Background: the charging dock of a home robot is a hollow moulding, open below. This part closes it and carries a steel plate that keeps the dock in place.

Requirements, in mm from the floor point under the dock's contacts (y to the back, z up):
- The opening starts at y -8 and is 46 to each side of the middle as far as y 50, where it steps out to 47.9. Behind, it runs in to arcs of radius 22.5 about (±23, 54) and 23.2 about (±8, 66).
- Screw bosses for 2 mm screws end at z 4.2, at (±23, 61) and (0, 12). Heads are 3.8 across and 1.7 high, and mustn't touch the floor.
- The plate is 3 thick and weighs about 90 g. It lies on the cover from z 2.2, with 7 mm holes at (±23, 61).
- Two rubber feet, 8 across and 1 thick, go under it at (±20, 74) and carry the dock's back.
- Supply wires lie inside, above it.
- 100,000 a year.

Nobody sees this part and it carries little, so a thin ABS moulding is enough. The plate is 1.2 mm thick and lies from z 1.0 to 2.2, so the 1 mm feet just reach the floor and the steel rests on its top. Its edge follows the opening with about 0.2 mm of gap round the back and 0.6 mm at the sides. Only where the opening steps out at y 50 does the gap grow, to 2.5 mm, and it closes again by y 57. That is out of sight and far from the wires in the middle, so it can stay.

Three wells rise from the plate to meet the bosses at z 4.2. The screw heads sit inside them on a 1.4 mm floor and end just above the plate's underside, clear of the ground.

The two rear wells do a second job. They are about 6.6 mm across and stand 2 mm deep in the steel plate's 7 mm holes, so they place the plate while its glue sets. All the wells open downward, so the tool parts through the plate and needs no slide.

CAD program (build123d, mm):

```python
"""Dock cover."""

import functools
import math
from build123d import *

UP = Vector(0, 0, 1)
DOWN = Vector(0, 0, -1)
DRAFT = 0.7  # on bosses, ribs and hidden walls
CLEAR = 2.3
HEAD_ROOM = 4.4
WALL = 1.8
WELL_FLOOR = 1.4
DOCK_PLAN = [(0, 215, 250), (40, -15, 16.7), (-120, 0, 177), (23, 54, 24.3), (8, 66, 25)]  # arcs of its left half: x, y, radius
GUIDE_X = 47.5
DOCK_COVER_Z = 1
DOCK_COVER_T = 1.2
DOCK_ROOM_FRONT = -8
DOCK_WELL_TOP = 4.2
DOCK_SCREWS = [(23, 61), (-23, 61), (0, 12)]


def tan(degrees):
    return math.tan(math.radians(degrees))


def polar(r, degrees, about=(0, 0)):
    return about[0] + r * math.cos(math.radians(degrees)), about[1] + r * math.sin(math.radians(degrees))


def rod(at, d, h, way=UP):
    return Solid.make_cylinder(d / 2, h, Plane(at, z_dir=way))


def post(tip, d, h, way=DOWN, draft=DRAFT):
    """A drafted boss or core, d across at its tip, that widens over h toward its root."""
    return Solid.make_cone(d / 2, d / 2 + h * tan(draft), h, Plane(tip, z_dir=way))


def brick(x0, x1, y0, y1, z0, z1):
    return Solid.make_box(abs(x1 - x0), abs(y1 - y0), abs(z1 - z0), Plane((min(x0, x1), min(y0, y1), min(z0, z1))))


def hoop(circles, grow=0):
    """The face that a taut band makes round circles (x, y, radius), listed anticlockwise."""
    ring = [(x, y, r + grow) for x, y, r in circles]
    pairs = list(zip(ring, ring[1:] + ring[:1]))
    normals = [math.degrees(math.atan2(b[1] - a[1], b[0] - a[0]) - math.acos((a[2] - b[2]) / math.dist(a[:2], b[:2]))) for a, b in pairs]
    edges = []
    for k, (a, b) in enumerate(pairs):
        sweep = (normals[k] - normals[k - 1]) % 360
        edges.append(Edge.make_three_point_arc(*(polar(a[2], normals[k] - sweep * f, a) for f in (1, 0.5, 0))))
        edges.append(Edge.make_line(polar(a[2], normals[k], a), polar(b[2], normals[k], b)))
    return Face(Wire(edges))


def both_sides(half):
    """The circles of a symmetric outline, from those of its +x half, front to back."""
    return half + [(-x, y, r) for x, y, r in half[::-1] if x]


def prism(circles, plane, h, draft=0, grow=0):
    """That outline, raised by h from a plane (lowered, if h is negative); it narrows by the draft."""
    face = plane * hoop(circles, grow)
    if not draft:
        return Solid.extrude(face, plane.z_dir * h)
    if face.normal_at().dot(plane.z_dir) * h < 0:
        face = -face
    return Solid.extrude_taper(face, plane.z_dir * h, draft)


def level(z):
    return Plane.XY.offset(z)


def screw_well(tip, depth, way, wall=1.3):
    """The outside and the inside of a well whose floor a screw's head bears on."""
    return post(tip, HEAD_ROOM + 2 * wall, depth, way), post(Vector(tip) + way * WELL_FLOOR, HEAD_ROOM, depth + 10, way) + rod(Vector(tip) - way, CLEAR, 3, way)


@functools.cache
def make_dock_cover():
    with BuildPart() as cover:
        add(prism(both_sides(DOCK_PLAN), level(DOCK_COVER_Z), DOCK_COVER_T, grow=-WALL - 0.25))
        add(brick(2.1 - GUIDE_X, GUIDE_X - 2.1, DOCK_ROOM_FRONT + 0.3, 100, 0, 5), mode=Mode.INTERSECT)
        wells = [screw_well((x, y, DOCK_WELL_TOP), DOCK_WELL_TOP - DOCK_COVER_Z - 0.5, DOWN, 1.1) for x, y in DOCK_SCREWS]
        add([outside for outside, _ in wells])
        add([hollow for _, hollow in wells], mode=Mode.SUBTRACT)
    return cover.part


result = make_dock_cover()
```
